This is the underside of a drone's left wing, from the body to the joint of the removable outer wing. Positions are (forward, left) in mm, from a datum on the aircraft's centreline.

- Corners: (344, 264) and (-106, 264) at the body; (102, 660) and (-194, 486) at the outer joint, which is straight.
- It meets the upper skin in one level plane at both edges, and is about 21 mm deep below it at the boom.
- Supports to bond to: ribs at 264 and 378 left and along the outer joint, a beam at 500 left, which ends about 80 mm behind the datum, and a strip behind the leading and the trailing edge, which laps 10 mm on both skins. Two spars carry the wing's bending.
- Two metal feet, 30 mm across, must be reached from below at (56, 500) and (-65, 500), and a 42 x 12 mm connector, its corners rounded to 3 mm, at (-26.5, 500).
- Air load: 0.8 kPa. Sun and rain.
- 100 a year, with cheap tooling; the outside is painted.

A large, shallow, doubly curved sheet at 100 a year suits vacuum forming. One simple mould does it, and a router trims the edges and openings. ASA stands sunlight and takes paint. The mould shapes the inner face, so the ribs' fit does not depend on the wall.

The wall is 0.95 mm. The spars carry the bending, so the skin has only to hold its shape between its supports. They stand furthest apart behind the beam, about 175 mm. A flat strip there under 0.8 kPa would see 0.0008 x 175² / 8 / (0.95² / 6) = 20 MPa, about half the material's strength, and the curve helps. But with a modulus of 2200 MPa that flat strip, if its ends were free to slide, would sag 5 x 0.0008 x 175⁴ / (384 x 2200 x 0.95³ / 12) = 62 mm, so the curve and the bonded edges must hold the shape, not the wall. With its ends held, a flat strip sags only as far as it stretches, about (3 x 0.0008 x 175⁴ / (64 x 2200 x 0.95))^(1/3) = 2.6 mm. How far the skin gives there is still open: load a first one, bonded to its supports, with 0.8 kPa. If it gives too much, a light rib at 466 left, bonded on both spars and with a window for the connector's leads, halves the span.

The two feet get 31 mm holes, 0.5 mm clear all round, so the load passes from metal to metal and not through the skin. A slot 15 mm wide runs forward from the rear hole and clears the connector.

The outer edge stops 0.4 mm short of the joint's middle.

CAD program (build123d, mm):

```python
"""Left lower root skin. x runs forward and y left from the datum; z runs up from the ground, and the joint with the upper skin is at z = 472."""

import math
from bisect import bisect
from functools import cache
from build123d import *

BOOM_Y = 500
THRUST_Z = 384
WING_Z = 472
WING_SKIN = 1.1
LOWER_ROOT_SKIN = 0.95
BUTT = 0.18
NOSE_X = 557
TAIL_X = -828
ROOT_Y = 264  # the wing's skins are bonded to the body's here
BODY = [(-900, 38, 346, 422, 2), (TAIL_X, 53, 331, 437, 2), (-700, 80, 303, 465, 2), (-550, 106, 270, 496, 2.1), (-400, 129, 244, 519, 2.4),
        (-250, 147, 226, 533, 2.75), (-100, 162, 213, 542, 2.9), (50, 170, 202, 547, 2.95), (200, 171, 197, 548, 2.95), (330, 166, 198, 548.5, 2.9),
        (450, 155, 207, 545.5, 2.7), (NOSE_X, 139, 224, 532, 2.3), (630, 124, 242, 514, 2.2)]
PARTING = [(-760, THRUST_Z), (-130, WING_Z), (340, WING_Z), (690, THRUST_Z)]  # the shells meet at the widest line
BLEND = 135  # reach of the wing root's blend
LOFT_Y = [0, 24, 47, 68, 87, 103, 117, 129, 139, 147, 154, 160, 166, 172, 178, 185, 193, 203, 216, 231, 247, 265, 287, 315, *range(350, 711, 40)]
LEAD_X, LEAD_SWEEP = 489, 30.4  # edges at the centreline
TRAIL_X, TRAIL_SWEEP = 40, 25.7
FOIL, REFLEX, REFLEX_AT = 0.1425, 0.4, 0.45  # 11% section; its mean line is arched ahead of this share of the chord and turned up behind it, which trims the wing
SEAM_Y, SEAM_GAP = 660, 0.8  # the seam is square to the leading edge
SPARS = [(100, 28, 1.5, 25, 495), (185, 16, 1, 14, 535)]
LOCK_Y = -13
SADDLE_BOLTS = (56, -65)
SADDLE_SEAT_D = (22, 30)
SADDLE_CABLES = (-16, -37)


def tan(degrees):
    return math.tan(math.radians(degrees))


def cos(degrees):
    return math.cos(math.radians(degrees))


def sin(degrees):
    return math.sin(math.radians(degrees))


def block(x0, x1, y0, y1, z0, z1, at=Plane.XY):
    return at * Solid.make_box(x1 - x0, y1 - y0, z1 - z0, Plane((x0, y0, z0)))


def rod(a, b, d, at=Plane.XY):
    return at * Solid.make_cylinder(d / 2, (Vector(b) - Vector(a)).length, Plane(a, z_dir=Vector(b) - Vector(a)))


def span(side=1):
    """At the seam's front end: x square to the leading edge, y along it."""
    return Plane((LEAD_X - SEAM_Y * tan(LEAD_SWEEP), side * SEAM_Y, WING_Z), x_dir=(cos(LEAD_SWEEP), side * sin(LEAD_SWEEP), 0), z_dir=(0, 0, 1))


def through(rows, x):
    """The row at x, on smooth curves through the rows."""
    k = min(max(bisect(rows, (x,)) - 1, 0), len(rows) - 2)
    o, a, b, c = rows[max(k - 1, 0)], rows[k], rows[k + 1], rows[min(k + 2, len(rows) - 1)]
    h = b[0] - a[0]
    t = min(max((x - a[0]) / h, 0), 1)
    return [(1 + 2 * t) * (1 - t) ** 2 * q + t * t * (3 - 2 * t) * r + t * (1 - t) * h * ((1 - t) * (r - p) / (b[0] - o[0]) - t * (s - q) / (c[0] - a[0]))
            for p, q, r, s in zip(o[1:], a[1:], b[1:], c[1:])]


def parting(x, y=0):
    """Height of the seam between upper and lower skins."""
    (x0, z0), (x1, z1) = PARTING[:2] if x < 0 else PARTING[2:]
    t = min(max((x - x0) / (x1 - x0), 0), 1)
    return WING_Z if abs(y) > 300 else z0 + (z1 - z0) * t ** 3 * (10 - 15 * t + 6 * t * t)


def chord_ends(y):
    """Leading and trailing edge, with their root fillets."""
    y = abs(y) if abs(y) > 160 else 80 + y * y / 320
    root = (max(400 - y, 0) / 230) ** 3
    return LEAD_X - y * tan(LEAD_SWEEP) + 50 * root, TRAIL_X - y * tan(TRAIL_SWEEP) - 92 * root


def foil_squared(s):
    """The wing's aerofoil: the square of its height at the share s of its chord."""
    return s * (1 - s) * (1.1 - min(max(s, 0), 1)) / 1.1 / (1 + max(-s, s - 1, 0))


def camber(s, side):
    """How much fuller the wing's upper (1) or lower (-1) face is than the aerofoil."""
    return 1 + side * REFLEX * (REFLEX_AT - min(max(s, 0), 1))


def outside(x, y, z):
    """About how far a point lies outside the moulds, which shape the skins' inner face: body and wing, blended."""
    half, keel, crown, full = through(BODY, x)
    mid = parting(x, y)
    rise, n, high = (z - mid, 2, crown - mid) if z > mid else (mid - z, full, mid - keel)
    past = max(x - NOSE_X - 15, TAIL_X - 15 - x, 0) / 110
    body = (((abs(y) / half) ** n + (rise / high) ** n) ** (1 / n) + past ** 3 - 1) * half
    lead, trail = chord_ends(y)
    s = (lead - x) / (lead - trail)
    thick = (FOIL * (lead - trail)) ** 2 * foil_squared(s)
    rise /= camber(s, 1 if z > mid else -1)
    wing = math.sqrt(max(rise ** 2 - thick + max(x - lead, trail - x, 0) ** 2 + 45 ** 2, 0)) - 45
    reach = BLEND / (1 + ((x - 150) / 360) ** 4)
    return min(body, wing) - max(reach - abs(body - wing), 0) ** 3 / (6 * reach * reach)


def reach_skin(path):
    """Where path(t), which starts inside and ends outside for t from 0 to 1, meets the moulds' surface."""
    low, high = 0, 1
    for _ in range(30):
        t = (low + high) / 2
        low, high = (t, high) if outside(*path(t)) < 0 else (low, t)
    return Vector(path(low))


def skin_z(x, y, side):
    """Height of the skin's inner face, above (1) or below (-1) the seam."""
    return reach_skin(lambda t: (x, y, parting(x, y) + side * 300 * t)).Z


def skin_normal(p, level=False):
    return Vector([outside(*(p + d)) - outside(*(p - d)) for d in (Vector(0.02, 0, 0), Vector(0, 0.02, 0), Vector(0, 0, 0 if level else 0.02))]).normalized()


@cache
def skin_row(y, side, count=28):
    """Points and normals of the section at y, from its front to its rear."""
    start = sum(chord_ends(max(y, 200))) / 2
    front, rear = (reach_skin(lambda t: (start + way * t, y, parting(start + way * t, y) + side * BUTT / 2)) for way in (1200, -1200))
    row = []
    for k in range(count + 1):
        x = (front.X + rear.X) / 2 + (front.X - rear.X) / 2 * cos(180 * k / count)
        p = front if k == 0 else rear if k == count else Vector(x, y, skin_z(x, y, side))
        n = skin_normal(p, k in (0, count))
        row.append((p, n if y < 300 else Vector(n.X, 0, n.Z) / (1 - n.Y ** 2)))
    return row


def curve(points):
    return Edge.make_spline([tuple(p) for p in points], parameters=list(range(len(points))))


def closed(a, b):
    """Two curves that run the same way, joined at both ends."""
    return Wire([a, Edge.make_line(a @ 1, b @ 1), b.reversed(), Edge.make_line(b @ 0, a @ 0)])


def skin_edge(y, side, offset):
    points = [p + n * offset for p, n in skin_row(abs(y), side)]
    return curve([(p.X, math.copysign(p.Y, y), p.Z) for p in points])


WHOLE = tuple([-y for y in LOFT_Y[:0:-1]] + LOFT_Y)


@cache
def skin_loft(side, inner, outer, stations=WHOLE):
    """The skin between two offsets from the moulds' surface, lofted along the span."""
    return Solid.make_loft([closed(skin_edge(y, side, outer), skin_edge(y, side, inner)) for y in stations])


def spar_x(k):
    """A spar's place behind the leading edge, square to it."""
    return -SPARS[k][0] * cos(LEAD_SWEEP)


def lock_axis(side):
    return span(side).from_local_coords((spar_x(1), side * LOCK_Y, 0))


BOOM_PLUG_X = sum(SADDLE_CABLES) / 2
SOCKET_SLOT = (SADDLE_BOLTS[1], BOOM_PLUG_X + 15.5, 15)  # in the lower skin, from the rear seat's hole: the centres of its ends, and its width


@cache
def make_root_skin(side):
    """The centre section's skin from the body to the seam, above (1) or below (-1)."""
    with BuildPart() as skin:
        add(skin_loft(side, 0, WING_SKIN if side > 0 else LOWER_ROOT_SKIN) & block(-400, 500, ROOT_Y + BUTT / 2, SEAM_Y + 20, 400, 560))
        add(block(-500, 100, -SEAM_GAP / 2, 300, -60, 60, span()), mode=Mode.SUBTRACT)
        add([rod((x, y, 430), (x, y, 520), d) for x, y, d in root_skin_holes(side)], mode=Mode.SUBTRACT)
        if side < 0:
            with BuildSketch(Plane.XY.offset(430)):
                rear, front, width = SOCKET_SLOT
                SlotCenterPoint(((rear + front) / 2, BOOM_Y), (front, BOOM_Y), width)
            extrude(amount=40, mode=Mode.SUBTRACT)
    return skin.part


def root_skin_holes(side):
    """For the hex key above; for the two metal feet below."""
    if side > 0:
        return [*[(x, BOOM_Y, 11) for x in SADDLE_BOLTS], (lock_axis(1).X, lock_axis(1).Y, 11)]  # shut by white plugs
    return [(x, BOOM_Y, SADDLE_SEAT_D[1] + 1) for x in SADDLE_BOLTS]


@cache
def make_left_lower_root_skin():
    return make_root_skin(-1)


result = make_left_lower_root_skin()
```
